The thumb of a toy mechanical hand swings through 35.5° about this bar, which turns with it and ties its two sides together. In the middle sit two plastic bushes, 5.2 mm long together, keyed by slots of 10.2 x 3.2 mm, that turn in a fixed bracket; a loose 3 mm washer with a 10.8 mm round hole lies at each end of them, and outside each washer come two 3 mm side plates with slots of 7.2 x 3.2 mm. The link and the grip load the pivot with about 30 N, the sides must come off again by hand, and 60,000 bars are needed a year.

The bushes already provide a round bearing, so the bar itself can be flat: 3 mm MDF, laser cut.

Its middle is 10 mm wide, to key the bushes, and 11.2 mm long, which is the two washers and the bushes together. Its diagonal of 10.4 mm passes through the round holes of the washers.

At each end the bar steps down to a 7 mm tab. The two 1.5 mm shoulders stop the side plates there. If the washers are a little over 3 mm thick, the plates press on the bushes instead, but these meet inside the bracket, with 3.2 mm between their flanges for its 3 mm board, so they can't pinch it.

The tab runs 6 mm through both side plates to a 4.6 mm neck, where a small stretched rubber band locks them. With 30 N in the middle of the 11.2 mm span, along the 10 mm width, the bending stress is 15 x 5.6 / (3 x 10² / 6) = 1.7 MPa. But the bar turns with the thumb while the link's pull stays level, so part of the load bends it the thin way. All of it that way would give 15 x 5.6 / (10 x 3² / 6) = 5.6 MPa, still well below the 20 MPa or so that MDF bears in bending.

CAD program (CadQuery, mm):

```python
"""Pivot bar."""

import cadquery as cq

BOARD = 3
FIT = 0.2
SLOT = BOARD + FIT
BAND_THICK = 1.2
BAND_WIDE = 1.5
TAB_HEAD = 2
BAR_TAB = 7
RING_TAB = 10
BUSH_FLANGE = 1


def tab(length, grip, seat=BAND_WIDE, head=TAB_HEAD):
    """A tab along +y that passes through grip; behind its head is a neck for a band."""
    x, waist, top = length / 2, length / 2 - BAND_THICK, grip + seat + head
    half = [(x, -0.5), (x, grip), (waist, grip), (waist, grip + seat), (x, grip + seat), (x, top)]
    return (
        cq.Workplane("XY")
        .polyline(half + [(-px, py) for px, py in reversed(half)])
        .close()
        .extrude(HALF, both=True)
        .edges("|Z")
        .edges(">Y")
        .fillet(head - 0.5)
    )


HALF = BOARD / 2
BUSHED = SLOT + 2 * BUSH_FLANGE
THUMB_GAP = 2 * BOARD + BUSHED

end = tab(BAR_TAB, 2 * BOARD).translate((0, THUMB_GAP / 2, 0))

result = (
    cq.Workplane("XY")
    .box(RING_TAB, THUMB_GAP, BOARD)
    .union(end)
    .union(end.rotate((0, 0, 0), (0, 0, 1), 180))
)
```
